Base of the welded steel frame of a 205 kg inspection robot; 40 a year, for a wet, oily pit. Datum: plate centre, x across, y along, mm.
- Room inside the skin: 616 × 1096, corner radius 78.
- Welded on top: 25 mm posts at (±214, ±535.5) and (±295.5, ±290); legs of the castor brackets, 110 × 8 at (±190, ±312) and (±190, ±508); the battery tray's leg, 250 × 3 at (0, 183.5).
- Welded below: a plate 308 × 120 × 3 at the centre, under the motors.
- Castor guards Ø183.9 pass through at (±190, ±410).
- Tyres Ø200 × 50 at x ±245, axles at y 0, 57 above the plate, moving ±19.
- Swing arms, 32 wide at x ±198, dip through. Their noses reach y 110 and must land on the plate at full droop.
- Motors 80 square, x ±46 to ±156, dip in. Their Ø74 tails reach in to x ±8 and must stay clear above the plate.
- M8 screws from above: pivots, 82 × 24 about (±198, −200); lift foot, 104 × 30 about (0, −133), bringing 400 N down and 800 N sideways.
- M4 screws: 62 × 112 about (−85, 0 and 85, 112); 88 × 48 about (−8, −430); 38 × 258 about (±249, 0).
- Hose Ø12 at (0, −500).

One flat plate can locate wheels, castors and lift together, so I laser cut it from S235, which welds to the posts, and drill its screw holes in a jig. It is 8 mm thick: an M8 screw then has a full diameter of thread, and everything bolts down from above without nuts. The lift's 800 N is only 200 N on each of its four screws.

The outline is 614 × 1094 mm, 1 mm inside the skin all round. The openings for tyre, swing arm and motor run into one another on each side. They leave an 80 mm strip down the middle and 31 mm outside each wheel. At full droop the motors' tails clear the strip by only 0.7 mm, so after welding it must not stand more than 0.5 mm proud. The tyre has 6 mm on each flank.

The swing arm's opening ends at y 65. The nose reaches y 110, so it comes down on solid plate and needs no separate droop stop. The castor openings are 185 mm, 1.1 mm over the guards. At 184 mm only 0.1 mm would be left, which paint of 0.06 mm a side already takes up, before any error of the laser or the plastic, and the guards wouldn't go in. At 185 mm the paint leaves 0.98 mm for those errors; the guards' glue fills the gap. Twelve M8 and 24 M4 holes are tapped right through, and a 13 mm hole passes the hose.

CAD program (CadQuery, mm):

```python
"""Floor plate."""

import cadquery as cq

WIDTH = 620
CORNER_R = 80
LENGTH = 1100
SKIN = 2  # sheet of shells, panels and bands
DRAIN_R = 230
HOSE_D = 12
FLOOR_T = 8
CASTOR_AT = (190, 410)
CASTOR_ROOM_D = 185  # the guards are 183.9: room for paint, errors and glue
WHEEL_D = 200
WHEEL_W = 50
TRACK = 490
SWING_X = 182
SWING_T = 32
PIVOT = (-200, -20)
CLEVIS_SCREWS = (82, 24)
ARM_SLOT_Y = (-85, 65)
MOTOR_SLOT_X = (40, 180)
MOTOR_SLOT_W = 96
MUDGUARD_X = 249
MUDGUARD_SCREWS = (38, 258)
ARM_Y = -270
MAST_D = 176
MAST_FLAT = 6
CARRIAGE = (274, 120, 15)
CARRIAGE_Y = ARM_Y + MAST_D / 2 - MAST_FLAT
SPINDLE_Y = CARRIAGE_Y + CARRIAGE[2] + 40
FOOT_BEAM_SCREWS = (104, 30)
DRIVER_X, DRIVER_Y, DRIVER = (-85, 0, 85), 112, (74, 124, 36)
CHARGE_SWITCH_AT, CHARGE_SWITCH = (-8, -430), (100, 60, 50)
FOOT_EDGE = 6


def grid(pitch_x, pitch_y, centre=(0, 0)):
    return [(centre[0] + i * pitch_x / 2, centre[1] + k * pitch_y / 2) for i in (-1, 1) for k in (-1, 1)]


def foot_spots(size, centre):
    """The screws of a unit's foot flange."""
    return grid(size[0] - 2 * FOOT_EDGE, size[1] - 2 * FOOT_EDGE, centre)


CLEVIS_X = SWING_X + SWING_T / 2
DRAIN_AT = (0, ARM_Y - DRAIN_R)


def slots(width, length, x, y=0):
    """A pair of openings with rounded corners, left and right."""
    return (
        cq.Workplane("XY")
        .pushPoints([(-x, y), (x, y)])
        .rect(width, length)
        .extrude(FLOOR_T)
        .edges("|Z")
        .fillet(6)
    )


def make_floor_plate():
    inset = SKIN + 1
    m8 = grid(*FOOT_BEAM_SCREWS, (0, SPINDLE_Y))
    m4 = foot_spots(CHARGE_SWITCH, CHARGE_SWITCH_AT)
    for x in DRIVER_X:
        m4 += foot_spots(DRIVER, (x, DRIVER_Y))
    for k in (-1, 1):
        m8 += grid(*CLEVIS_SCREWS, (k * CLEVIS_X, PIVOT[0]))
        m4 += grid(*MUDGUARD_SCREWS, (k * MUDGUARD_X, 0))

    plate = (
        cq.Workplane("XY")
        .rect(WIDTH - 2 * inset, LENGTH - 2 * inset)
        .extrude(FLOOR_T)
        .edges("|Z")
        .fillet(CORNER_R - inset)
    )
    plate = (
        plate
        .cut(slots(WHEEL_W + 12, WHEEL_D, TRACK / 2))
        .cut(slots(SWING_T + 32, ARM_SLOT_Y[1] - ARM_SLOT_Y[0], CLEVIS_X, sum(ARM_SLOT_Y) / 2))
        .cut(slots(MOTOR_SLOT_X[1] - MOTOR_SLOT_X[0], MOTOR_SLOT_W, sum(MOTOR_SLOT_X) / 2))
    )
    cutters = (
        cq.Workplane("XY")
        .pushPoints(grid(2 * CASTOR_AT[0], 2 * CASTOR_AT[1]))
        .circle(CASTOR_ROOM_D / 2)
        .extrude(FLOOR_T)
    )
    drain = cq.Workplane("XY").center(*DRAIN_AT).circle(HOSE_D / 2 + 0.5).extrude(FLOOR_T)
    screws_m8 = cq.Workplane("XY").pushPoints(m8).circle(8 / 2).extrude(FLOOR_T)
    screws_m4 = cq.Workplane("XY").pushPoints(m4).circle(4 / 2).extrude(FLOOR_T)
    return plate.cut(cutters).cut(drain).cut(screws_m8).cut(screws_m4)


result = make_floor_plate()
```
